Wire of 0.8 to 1.6 mm that leaves the last rolls of a welding wire feeder must be led straight into its conduit, with up to 245 N of push, which comes back as a pull on the conduit. Measured along the wire from the rolls' nip, between a 30 mm roll with its axis 14.7 mm below the wire and a 26 mm roll 13.3 mm above it, a plate offers an 8 mm bore from 21 to 40 mm with an M4 lock screw from one side at 32 mm; the conduit's bared liner, 4.4 mm outside and 2.2 mm inside, begins at 30.4 mm, and its ferrule's 8.8 mm rim is drawn against the part at 66 mm by an M10 x 1 union nut with 10 mm of thread. The earthed case front begins at 68.5 mm and must not be touched; the yearly need is 400.

Thin wire buckles if it runs free for too long. The nose therefore reaches to 10 mm from the nip, where 0.8 mm wire holds π² × 200,000 × 0.020/10² = 395 N. A full 8 mm cylinder would hit the lower roll there, so the nose tapers to 3.8 mm and clears it by 1.2 mm.

The bore is 2.2 mm, like the liner's, with a widened mouth for the wire's cut end. At 30.4 mm it opens to 4.5 mm, and the liner butts against the step, so the wider gap that the wire crosses is only 0.4 mm long.

A 7.96 mm shank fits the plate's bore, and a 14 mm hexagon rests on the plate's end and takes a spanner while the union nut is tightened. The M10 x 1 thread ends 2.5 mm short of the case. Everything is turned from brass hexagon bar in one piece. Only the lock screw's friction resists the conduit's pull, and that is to be tested.

The part in CadQuery (millimetres):

```python
"""Outlet fitting. z runs along the wire toward the case front, with the rolls' nip at z = 28; the liner ends in its wide bore."""

from math import sqrt
import cadquery as cq

GUIDE_BORE = 2.2
PLATE_U = 68
GUIDE_SEATS = (8, 6)
SEAT_PLAY = 0.04
GUIDE_NOSE = 38
OUTLET_END = 94
OUTLET_THREAD = 10
LINER_BORE = (4.5, 58.4)


def turned(profile):
    """A profile of (radius, z), revolved about z."""
    return cq.Workplane("XZ").polyline(profile).close().revolve(360, (0, 0), (0, 1))


def hexagon(flats, z0, z1):
    return cq.Workplane("XY", origin=(0, 0, z0)).polygon(6, 2 * flats / sqrt(3)).extrude(z1 - z0)


r, seat, thread, (wide, step) = GUIDE_BORE / 2, (GUIDE_SEATS[0] - SEAT_PLAY) / 2, OUTLET_END - OUTLET_THREAD, LINER_BORE
body = turned([(0, GUIDE_NOSE), (1.9, GUIDE_NOSE), (seat, GUIDE_NOSE + 8), (seat, PLATE_U), (5, PLATE_U), (5, OUTLET_END - 0.6),
               (4.4, OUTLET_END), (0, OUTLET_END)])
bore = turned([(0, GUIDE_NOSE), (r + 0.4, GUIDE_NOSE), (r, GUIDE_NOSE + 0.4), (r, step - 0.4), (wide / 2, step),
               (wide / 2, OUTLET_END), (0, OUTLET_END)])

result = hexagon(14, PLATE_U, thread - 2).union(body).cut(bore)
```
